- Function: drives the gear wheel of a toy quadcopter's rotor from a small motor, at up to 38,000 rpm.
- Motor: smooth 1 mm steel shaft, 4.9 mm long from the can's face. A 2.2 mm nose takes up the first 0.5 mm.
- Wheel: acetal, 63 teeth, module 0.3, 20°, profile shift -0.5. Its teeth lie 1.2 to 3.4 mm from the can's face, on an axis 10.8 mm away. The ratio is 7:1.
- Torque: 1.3 mN m at full throttle, 4.8 mN m at stall. Nothing may slip on the shaft.
- Assembly: pressed on before the motor is fitted, then passed through a 5 mm hole.
- Quantity: 400,000 a year, for a cheap product.

Nine teeth follow from the ratio. A standard pinion this small would be undercut: it needs a shift of at least 1 - 9 x sin²20°/2 = 0.47. I use 0.5, which matches the wheel and thickens the roots. The tips come to 3.5 mm, well inside the 5 mm hole.

It is moulded in PA6, which runs quietly on acetal and stretches over the shaft where a brittle plastic would split. The shaft is smooth, so the press fit alone carries the drive. The bore is 0.95 mm, held to -0.04/+0.02, which gives 0.03 to 0.09 mm of grip. Whether that lasts as the plastic relaxes has to be tested.

The face is 3 mm wide against the wheel's 2.2 mm, so the mesh stays full if the pinion sits a little high or low. A countersink at the motor's end leads the shaft in.

CAD program (CadQuery, mm):

```python
"""Pinion, with Z toward the motor; z = 0 is its far end, 3.7 mm from the can's face."""

import math
import cadquery as cq

PRESS = 0.05  # interference of a press fit in plastics
MODULE = 0.3
PINION_TEETH = 9
PRESSURE_ANGLE = 20
SHIFT = 0.5
PINION_ADDENDUM = 0.85
BACKLASH = 0.06
MOTOR_SHAFT_D = 1
PINION_FACE = 3


def gear_outline(teeth, shift, addendum):
    """Involute teeth, the first one on +X."""
    angle = math.radians(PRESSURE_ANGLE)
    pitch = MODULE * teeth / 2
    base, tip, root = pitch * math.cos(angle), pitch + MODULE * (addendum + shift), pitch - MODULE * (1.25 - shift)
    thickness = MODULE * (math.pi / 2 + 2 * shift * math.tan(angle)) - BACKLASH / 2

    def flank(r, tooth, way):
        roll = math.acos(min(base / r, 1))
        turn = 2 * math.pi * tooth / teeth + way * (thickness / (2 * pitch) + math.tan(angle) - angle - math.tan(roll) + roll)
        return (r * math.cos(turn), r * math.sin(turn))

    radii = [root + (tip - root) * k / 7 for k in range(8)]
    outline = cq.Workplane("XY").moveTo(*flank(root, 0, -1))
    for tooth in range(teeth):
        outline = (
            outline
            .spline([flank(r, tooth, -1) for r in radii[1:]], includeCurrent=True)
            .threePointArc(flank(tip, tooth, 0), flank(tip, tooth, 1))
            .spline([flank(r, tooth, 1) for r in radii[-2::-1]], includeCurrent=True)
            .threePointArc(flank(root, tooth + 0.5, 0), flank(root, tooth + 1, -1))
        )
    return outline.close()


pinion = (
    gear_outline(PINION_TEETH, SHIFT, PINION_ADDENDUM)
    .extrude(PINION_FACE)
    .faces(">Z")
    .workplane(origin=(0, 0, PINION_FACE))
    .cskHole(MOTOR_SHAFT_D - PRESS, MOTOR_SHAFT_D + 2 * 0.2, 60)
)

result = pinion
```
